- Stiffens a cross rail on a fork carriage, where the rail runs out past its supports.
- Datum: the rail's rear edge and the carriage's centre.
- The rail is 1,310 mm long, with a flat back 110 mm wide. A rack seat on that face begins 80 mm from the rear edge.
- Supports: two side plates behind, outer faces 335 mm from the centre.
- A second rail faces this one, 385 mm away, with its own stiffener. A 12 mm back plate joins both, its rear face 12 mm from the rear edge.
- Load, 573 mm from the centre on either side: 13 kN down, and 37 kN horizontally, which the rail shares with its 405 cm⁴.
- Indoors, painted after welding. The yearly need is 120.

The load stands 238 mm beyond the support and pulls in two directions, so I want a closed section. A box tube of 80 x 60 x 6 mm has about 24.6 cm³ upright, its rounded corners counted: 13 kN x 0.238 m = 3.1 kN m gives 126 MPa even without the rail's help. Horizontally it has 116 cm⁴ beside the rail's 405, so it takes 22 % of 8.8 kN m, or 67 MPa. Together that is 193 MPa in S355.

The 80 mm side lies on the rail and fills its back up to the rack seat. The 60 mm height leaves 265 mm between the two stiffeners for the back plate.

It is sawn from stock tube to the rail's full 1,310 mm, so the rail is backed to its ends. Plain ends and no holes keep it a single cut.

CAD program (build123d, mm):

```python
"""Carriage beam. The origin lies in the middle of the tube: at the carriage's centre, and 40 mm in front of the rail's rear edge."""

from build123d import *

X = Vector(1, 0, 0)
Y = Vector(0, 1, 0)
CUT = Mode.SUBTRACT
TRACK_X = 655
BEAM = (80, 60, 6)


def size(span):
    return span[1] - span[0]


def about(length, centre=0):
    return centre - length / 2, centre + length / 2


def outline(*points):
    """A polygon; a third number rounds that corner."""
    with BuildSketch() as flat:
        Polygon(*[p[:2] for p in points], align=None)
        for p in points:
            if len(p) > 2:
                fillet(flat.vertices().sort_by_distance((p[0], p[1], 0))[0], p[2])
    return flat.sketch


def panel(u, v, radius=0):
    corner = (radius,) if radius else ()
    return outline((u[0], v[0], *corner), (u[1], v[0], *corner), (u[1], v[1], *corner), (u[0], v[1], *corner))


def slab(sketch, axis, span, mode=Mode.ADD):
    """Extrudes a sketch over a span: along X it is drawn in y and z, along Y in x and z, along Z or on a plane in x and y."""
    plane = axis if isinstance(axis, Plane) else Plane.YZ if axis is X else Plane.XZ if axis is Y else Plane.XY
    way = axis.z_dir if isinstance(axis, Plane) else axis
    extrude(Pos(way * span[0]) * plane.location * sketch, size(span), dir=way, mode=mode)


def box_tube(width, height, wall, axis, span):
    slab(panel(about(width), about(height), 2 * wall), axis, span)
    slab(panel(about(width - 2 * wall), about(height - 2 * wall), wall), axis, span, CUT)


with BuildPart() as beam:
    box_tube(*BEAM, X, about(2 * TRACK_X))

result = beam.part
```
